A robot's cabinet door is held by a hook that must drop behind a striker by itself and be lifted to release it. From the hook's pivot, the striker's axis runs 4 mm lower; its 10 mm head has its catching face 17 mm ahead, with a 5 mm neck from there to 23 mm. The striker's tapered tip arrives first and has to lift the hook. A plastic bush of 8 mm outside diameter is pressed into the hook and turns on the pivot. Pressed pins take the drives: 4 mm for a servo 40 mm below the pivot, 5 mm for a key lock 30 mm below, and 3 mm for the spring 18 mm ahead and 7 above. The hook may turn 25°, and a tug on the door loads it with 410 N. Make 300 a year, for dry indoor use.

Every feature lies in one plane, so the hook is laser cut from 4 mm stainless 304, and only the bush's bore and the three pin holes are reamed.

The tooth's rear face stands 0.3 mm short of the striker's head, and its tip 0.2 mm above the neck. The pull then passes almost through the pivot, so tugging doesn't lift the hook. The arm runs above the head, so it also bends. At its narrowest, just ahead of the boss, it is 7.7 mm high: 410 N at 6.2 mm gives about 65 MPa, plus 13 MPa of tension, against about 205 MPa at yield.

The striker's tip is 3 mm across and passes 1.2 mm under the tooth; the taper behind it then lifts the tooth's front corner as the door shuts. The nose slopes on the front, so that the tip still pushes it up if the door hangs higher than that. The tail is 11 mm wide, which leaves 3 mm on each side of the larger pin.

The model, in CadQuery:

```python
"""Latch hook, about its pivot: x points to the rear and y up.

DOOR_BACK, LATCH_Z, HOOK_Y and HOOK_Z are places on the robot, whose y points to the rear and z up.
"""

import cadquery as cq

PRESS = 0.02  # holes for dowel pins are reamed so much under size
DOOR_BACK = -211
LATCH_Z = 700
STRIKER_NECK = 5
STRIKER_CATCH = 17
HOOK_Y = -177
HOOK_Z = 704
HOOK_T = 4
HOOK_BUSH = 8
TAIL_W, KEY_ARM, KEY_PIN, SERVO_ARM, SERVO_PIN = 11, 30, 5, 40, 4  # the pins in the hook's tail that key and servo push
SPRING_PIN = (-18, 7)

catch, tooth = DOOR_BACK + STRIKER_CATCH - 0.3 - HOOK_Y, LATCH_Z + STRIKER_NECK / 2 + 0.2 - HOOK_Z
hook = (
    cq.Workplane("XY")
    .polyline([(0, 7.5), (-12, 11.5), (-22.5, 11.5), (-22.5, 3), (catch - 2.5, tooth), (catch, tooth), (catch, 2.2), (0, 2.2)])
    .close()
    .extrude(HOOK_T)
    .union(cq.Workplane("XY").circle(7.5).extrude(HOOK_T))
    .union(cq.Workplane("XY").center(0, -SERVO_ARM / 2).slot2D(SERVO_ARM + TAIL_W, TAIL_W, 90).extrude(HOOK_T))
)
for size, at in ((HOOK_BUSH, (0, 0)), (KEY_PIN - PRESS, (0, -KEY_ARM)), (SERVO_PIN - PRESS, (0, -SERVO_ARM)), (3 - PRESS, SPRING_PIN)):
    hook = hook.cut(cq.Workplane("XY").center(*at).circle(size / 2).extrude(HOOK_T))  # reamed

result = hook
```
